At a robot arm's shoulder, three pieces are clamped in a row by seven M5 screws and have to share one axis. They are a reducer flange with a recess 20 mm wide and 6 mm deep, an aluminium hub 12 mm thick with a 20 mm through bore, and the arm's flank, 7 mm thick, also with a 20 mm bore. A 5 mm dowel, 15.75 mm off the axis, sits in all three and must still go in. The clamped joint carries the 108 N m of peak torque, so this part only has to centre the pieces. It should stay with the hub when the arm is taken off. One per arm, 200 a year, in a dry, enclosed place.

Three bores in a row call for a plain round plug, turned from C45. Steel keeps its size when the aluminium arm is fitted and removed.

The middle is 20.04 mm in diameter. It presses into the hub with 0.04 mm of interference and stays there. The two ends are 19.96 mm, so reducer and flank slide on with 0.04 mm of play. A tight fit there would fight the dowel: two features would fix the same position, and any error between them would stop the dowel from entering.

Each end stands out 5.5 mm. That leaves 0.5 mm at the bottom of the reducer's recess, so the faces meet before the plug does, and it stays 1.5 mm inside the flank. Short tapers join the press seat to the ends, and 0.5 mm chamfers lead both ends in. The surface is blackened against rust.

The model, in build123d:

```python
"""Shoulder pilot. Pressed into the shoulder hub, standing out at both faces. Its ends centre reducer and upper arm with a spigot's play, so that the dowel beside it goes in too."""

import math
from build123d import *

SPIGOT_PLAY = 0.04
PRESS = 0.04
LEAD = 0.5
OUTPUT_CENTRE = 20
OUTPUT_Y = 61
PILOT_L = 5.5
SHOULDER_OUT = 49


def closed(edges):
    face = Face(Wire(edges))
    return face if face.normal_at().Z > 0 else -face


def rounded(*corners, bevel=False):
    """A polygon of (x, y) or (x, y, radius); with bevel the third value is a chamfer."""
    points, turns = [Vector(c[0], c[1]) for c in corners], []
    for k, (p, c) in enumerate(zip(points, corners)):
        r, u, v = c[2] if len(c) > 2 else 0, (points[k - 1] - p).normalized(), (points[(k + 1) % len(points)] - p).normalized()
        half = math.acos(max(-1, min(1, u.dot(v)))) / 2
        run = r if bevel or not r else r / math.tan(half)
        turns.append((p + u * run, p + (u + v).normalized() * (r / math.sin(half) - r) if r else p, p + v * run))
    edges = []
    for (a, m, b), after in zip(turns, turns[1:] + turns[:1]):
        if (a - b).length > 1e-6:
            edges.append(Edge.make_line(a, b) if bevel else Edge.make_three_point_arc(a, m, b))
        if (b - after[0]).length > 1e-6:
            edges.append(Edge.make_line(b, after[0]))
    return closed(edges)


def lathe(*corners):
    """A half section of (diameter, z) or (diameter, z, chamfer), to revolve about Z."""
    return Plane.XZ * rounded(*((c[0] / 2, *c[1:]) for c in corners), bevel=True)


thick, seat, spigot = OUTPUT_Y - SHOULDER_OUT, OUTPUT_CENTRE + PRESS, OUTPUT_CENTRE - SPIGOT_PLAY
with BuildPart() as pilot:
    revolve(lathe((0, -PILOT_L), (spigot, -PILOT_L, LEAD), (spigot, 0), (seat, LEAD), (seat, thick - LEAD), (spigot, thick), (spigot, thick + PILOT_L, LEAD), (0, thick + PILOT_L)))

result = pilot.part
```
